A tray-shaped robot link with a belt inside needs a cover, to keep the belt's dust from wafers above.

- Tray: flat open rim, outline of two arcs, 67 mm radius at the shoulder and 45 mm at the elbow, 185 mm apart, joined by tangents. Its walls can be given threaded bosses where wanted.
- Parts inside stay at least 1 mm below the rim.
- At the elbow a round sleeve, 64 mm across, rises out of the tray and turns. It carries the next link, whose underside sweeps 12 mm above the rim. That link's end has a radius of 47 mm about the elbow.
- Twice a year the belt is checked. The cover must open for this without the next link being taken off.
- The arm can be stretched out for service, which swings the next link away from the shoulder.
- Wiped with alcohol, ISO class 5, no load but handling.
- 600 a year.

Since nothing inside rises above the rim, a flat plate will do: 5052-H32, 2 mm thick, laser-cut to the tray's own outline. With its button heads it stands 3.65 mm above the rim, well under the next link.

A 66 mm hole lets the sleeve turn with 1 mm all round. The gap is narrow enough to hold back most dust, and nothing rubs. The hole is closed, so the lid can't be lifted off past the next link. It doesn't have to be: with the screws out it swings aside about the sleeve and uncovers the belt.

Seven M3 screws hold it, three round the shoulder and two pairs along the sides. The pair nearest the elbow is 57 mm from its axis. That is outside the next link's 47 mm end, so a key reaches both screws once the arm is stretched. Closer in, the next link would cover them in every pose.

CAD program (FreeCAD, mm):

```python
"""Upper arm lid."""

import math
import FreeCAD as App
import Part
from FreeCAD import Vector

LINK = 185
CLEARANCE = {2: 2.4, 3: 3.4, 4: 4.5, 5: 5.5, 8: 9}
SHOULDER_R = 67
ELBOW_R = 45
LID_T = 2
UPPER_LID_SCREWS = [(-63, 0), (0, 63), (0, -63), (111, 49.5), (111, -49.5)]
UPPER_LID_SCREWS += [(150, 45), (150, -45)]  # both come clear of the forearm as the arm stretches
SLEEVE_D = 64
SLEEVE_GAP = 1
UP = Vector(0, 0, 1)


def polar(r, angle, at=(0, 0)):
    return Vector(at[0] + r * math.cos(math.radians(angle)), at[1] + r * math.sin(math.radians(angle)), 0)


def drill(shape, places, d, depth):
    """Holes into the face at each place; a tapped one has its thread's size."""
    return shape.cut([Part.makeCylinder(d / 2, depth, Vector(x, y, 0), UP) for x, y in places])


def loop(wheels):
    """The outline drawn taut round the wheels."""
    (x0, y0, r0), (x1, y1, r1) = wheels  # both on the x axis
    lean = math.degrees(math.acos((r0 - r1) / (x1 - x0)))
    a, b, c = [polar(r0, angle, (x0, y0)) for angle in (lean, 180, -lean)]
    d, e, f = [polar(r1, angle, (x1, y1)) for angle in (-lean, 0, lean)]
    edges = [
        Part.Arc(a, b, c).toShape(),
        Part.makeLine(c, d),
        Part.Arc(d, e, f).toShape(),
        Part.makeLine(f, a),
    ]
    return Part.Face(Part.Wire(edges))


UPPER_OUTLINE = [(0, 0, SHOULDER_R), (LINK, 0, ELBOW_R)]


def lid(outline, screws):
    """With its screws out, a link's lid swings aside about the sleeve."""
    p = outline.extrude(UP * LID_T)
    p = drill(p, screws, CLEARANCE[3], LID_T)
    return drill(p, [(LINK, 0)], SLEEVE_D + 2 * SLEEVE_GAP, LID_T)


result = lid(loop(UPPER_OUTLINE), UPPER_LID_SCREWS)
Part.show(result)
```
